The lower end of a robot's shin holds the ankle and the module that pitches it. All sizes are from the ankle's centre.

- Shin tube: its flange sits at 125 mm up, with a 40 mm spigot, 2 mm high, and eight M3 clearance holes on a 48 mm circle. Between these, eight other screws at the tube's far end must be reached from below with a 2.5 mm blade.
- Pitch module: axis across, 80 mm up. Its mounting face is 31 mm outboard, with a 48 mm pilot and eight M2.5 case screws on 55 mm. The body is 60 mm across and reaches 50.5 mm inboard of the mounting face; output and spigot reach 10.5 mm outboard of it. It must go in complete.
- Ankle block: 60 mm wide, 52 high, 28 ahead and 22 behind. It pitches ±30 degrees in two 25 × 32 × 4 bearings, whose outer faces are 37 mm from the centre.
- Lead: 3 mm thick, it comes down the shin tube's 34 mm bore to the module.

Peak pitch torque is 36 N m. The robot hangs and never stands. Indoors, 20 a year.

Block and module lie one above the other between the same two legs, so a fork with one roof serves both.

The legs stand 62 mm apart. That leaves 1 mm on each side of the block, and it just lets the module in: 50.5 + 10.5 = 61 mm. It slides in from the open front or back and then moves outboard into its seat.

Each leg is 6 mm thick: 4 mm for the bearing and a 2 mm lip that stops it. The legs are 72 mm wide round the module and narrow to 57 mm at the ankle, where 7 mm remain under the bearing. The inner leg has a curved window.

The roof is 10 mm thick, with M3 threads right through, a bore for the tube's spigot, a 34 mm hole for the lead and eight 4 mm holes for the long blade. Its underside is 5 mm above the module.

It is milled from a 6061 block. The bearing seats open outward, and the inner corners have a 4.5 mm radius that a cutter can leave.

CAD program (OpenSCAD, mm):

```openscad
/* Ankle fork. Origin: the ankle. The pitch module sits under its roof, on the outer leg (+x). */

$fn = 180;
eps = 0.01;

CLEAR_2_5 = 2.9;
LEAD_IN = 0.4;
RING_GRIP = 0.005;
SPIGOT_H = 2;

// pitch module
CASE_PCD = 55;
CASE_SCREWS = 8;
PILOT = 48;

IDLER = [25, 32, 4];  // ball bearing 6705
SHIN_TUBE_D = 40;
SHIN_TUBE_BORE = 34;
SHIN_PCD = 48;
SHIN_SCREW = 3;
DRIVER_WAY_D = 4;

FORK_W = 74;
FORK_D = 72;
FORK_H = 125;
FORK_LEG = 6;
FORK_TOP_T = 10;
FORK_END_R = 23;

// ankle link
ROD = 80;
BOW_R = 30;
BOW_W = 13;

x = FORK_W / 2;
inner = FORK_W / 2 - FORK_LEG;
y = FORK_D / 2;
roof = FORK_H - FORK_TOP_T;

function unit(v) = v / norm(v);
function flat(c) = [c[0], c[1]];

// Points of an arc of radius r that rounds the corner "at".
function rounded(before, at, after, r, steps = 24) =
    let (
        u = unit(before - at),
        w = unit(after - at),
        half = acos(u * w) / 2,
        centre = at + unit(u + w) * r / sin(half),
        first = at + u * r / tan(half) - centre,
        a = atan2(first[1], first[0]),
        turn = sign(cross(at - before, after - at)) * (180 - 2 * half)
    )
    [for (i = [0:steps]) centre + r * [cos(a + turn * i / steps), sin(a + turn * i / steps)]];

// A face from corners [u, v] or [u, v, radius].
module outline(corners) {
    n = len(corners);
    polygon([
        for (i = [0:n - 1])
            let (c = corners[i])
            each len(c) > 2
                ? rounded(flat(corners[(i + n - 1) % n]), flat(c), flat(corners[(i + 1) % n]), c[2])
                : [c]
    ]);
}

// Places on a bolt circle; the first lies half a pitch off x unless start is given.
module ring(pcd, count, start = undef) {
    first = is_undef(start) ? 180 / count : start;
    for (k = [0:count - 1])
        rotate(first + k * 360 / count) translate([pcd / 2, 0, 0]) children();
}

// A through hole that runs along -z of its mouth.
module drilled(d, depth) {
    translate([0, 0, -depth - eps]) cylinder(d = d, h = depth + 2 * eps);
}

// A seat with a lead-in.
module bored(d, depth) {
    rotate_extrude()
        polygon([
            [0, eps], [d / 2 + LEAD_IN, eps], [d / 2 + LEAD_IN, 0],
            [d / 2, -LEAD_IN], [d / 2, -depth], [0, -depth]
        ]);
}

module sideways(x, z = 0) {
    translate([x, 0, z]) rotate([90, 0, 90]) children();
}

// Where a module's case bolts to a wall: the bore for its pilot, and the screw holes.
module case_holes(wall) {
    rotate([180, 0, 0]) bored(PILOT, wall + eps);
    translate([0, 0, wall]) ring(CASE_PCD, CASE_SCREWS) drilled(CLEAR_2_5, wall);
}

// A slot of width w with round ends, along an arc about the origin.
module slot_arc(r, w, start, sweep, steps = 60) {
    angles = [for (i = [0:steps]) start + sweep * i / steps];
    polygon(concat(
        [for (a = angles) (r + w / 2) * [cos(a), sin(a)]],
        [for (i = [steps:-1:0]) (r - w / 2) * [cos(angles[i]), sin(angles[i])]]
    ));
    for (a = [start, start + sweep])
        rotate(a) translate([r, 0]) circle(d = w);
}

module fork_body() {
    intersection() {
        rotate([90, 0, 90])
            linear_extrude(FORK_W + 2, center = true)
                outline([
                    [-y, FORK_H + 1], [-y, 30, 60], [-FORK_END_R, -FORK_END_R, 20],
                    [FORK_END_R, -FORK_END_R, 20], [y, 30, 60], [y, FORK_H + 1]
                ]);
        rotate([90, 0, 0])
            linear_extrude(FORK_D + 2, center = true)
                outline([[-x, -25], [x, -25], [x, FORK_H, 3], [-x, FORK_H, 3]]);
    }
}

difference() {
    fork_body();

    rotate([90, 0, 0])
        linear_extrude(FORK_D + 4, center = true)
            outline([[-inner, -30], [inner, -30], [inner, roof, 4.5], [-inner, roof, 4.5]]);

    sideways(inner, ROD) case_holes(FORK_LEG);

    sideways(-x - eps, ROD + 28)
        linear_extrude(FORK_LEG + 2 * eps)
            slot_arc(BOW_R, BOW_W, 225, 90);

    for (turn = [0, 180])
        rotate(turn) sideways(x) {
            bored(IDLER[1] - RING_GRIP, IDLER[2]);
            drilled(IDLER[1] - 2, FORK_LEG);
        }

    translate([0, 0, FORK_H]) {
        bored(SHIN_TUBE_D, SPIGOT_H + 0.3);
        drilled(SHIN_TUBE_BORE, FORK_TOP_T);
        // Threads at their major diameter
        ring(SHIN_PCD, 8) drilled(SHIN_SCREW, FORK_TOP_T);
        // in line with the shin tube's upper screws, which stand half a pitch from its lower ones
        ring(SHIN_PCD, 8, 0) drilled(DRIVER_WAY_D, FORK_TOP_T);
    }
}
```
